Lumps in a fertiliser bag can block the outlet of our spreading drone. Stop them at the front filler, with something that the user can take out and rinse.

It rests on the hopper's spout: a flat ring, 65 mm inside and 72 mm outside. Take its top as datum. The filler neck stands round it, 73 mm inside for the first 2 mm and 71 mm from there up to the neck's rim, 48 mm above datum. The narrowest passage downstream is 18 mm wide. Grains are up to 5 mm and must run through quickly. While pouring, allow 5 N on any one spot. Fertiliser is corrosive when damp. The annual need is 150.

A flat plate that simply lies on the spout is enough, since granules press it down and nothing pushes it up. I cut it by laser from 1.5 mm stainless 304 and tumble it, so that fingers meet no burrs.

The disc is 70 mm across. It passes the 71 mm neck and still rests on the 65 mm spout all round. Fingers or a hook lift it out through the slots.

The slots are 16 mm wide, just under the 18 mm passage, so what is too wide for the outlet stays on top. Round holes of that size would leave more metal in the way. Here three bars, each 2 mm wide, are all that crosses the opening, inside a 3 mm rim.

The middle bar spans 64 mm. Its ends aren't fixed, since the narrow rim lies loose on the spout and can tilt. With 5 N at its centre the moment is thus 80 N mm, and a 2 x 1.5 mm section sees 107 MPa, about half of the 205 MPa at which 304 yields. A long thin slab can still slip through edgewise.

The part in OpenSCAD (millimetres):

```openscad
// Screen.

$fn = 192;

TANK_WALL = 3.5;
SPOUT_D = 72;
SCREEN_T = 1.5;
SCREEN_SLOT = 16;  // its slots are just narrower than the 18 mm passage downstream
SCREEN_BAR = 2;
SLOT_R = 2;
eps = 0.01;

bore = SPOUT_D - 2 * TANK_WALL;
pitch = SCREEN_SLOT + SCREEN_BAR;

module slots() {
    n = round(bore / pitch);
    offset(r = SLOT_R) offset(delta = -SLOT_R)
        intersection() {
            for (i = [0 : n - 1])
                translate([(i - (n - 1) / 2) * pitch, 0])
                    square([SCREEN_SLOT, bore], center = true);
            circle(bore / 2 - 0.5);
        }
}

module plate() {
    difference() {
        cylinder(r = SPOUT_D / 2 - 1, h = SCREEN_T);
        translate([0, 0, -eps])
            linear_extrude(SCREEN_T + 2 * eps)
                slots();
    }
}

plate();
```
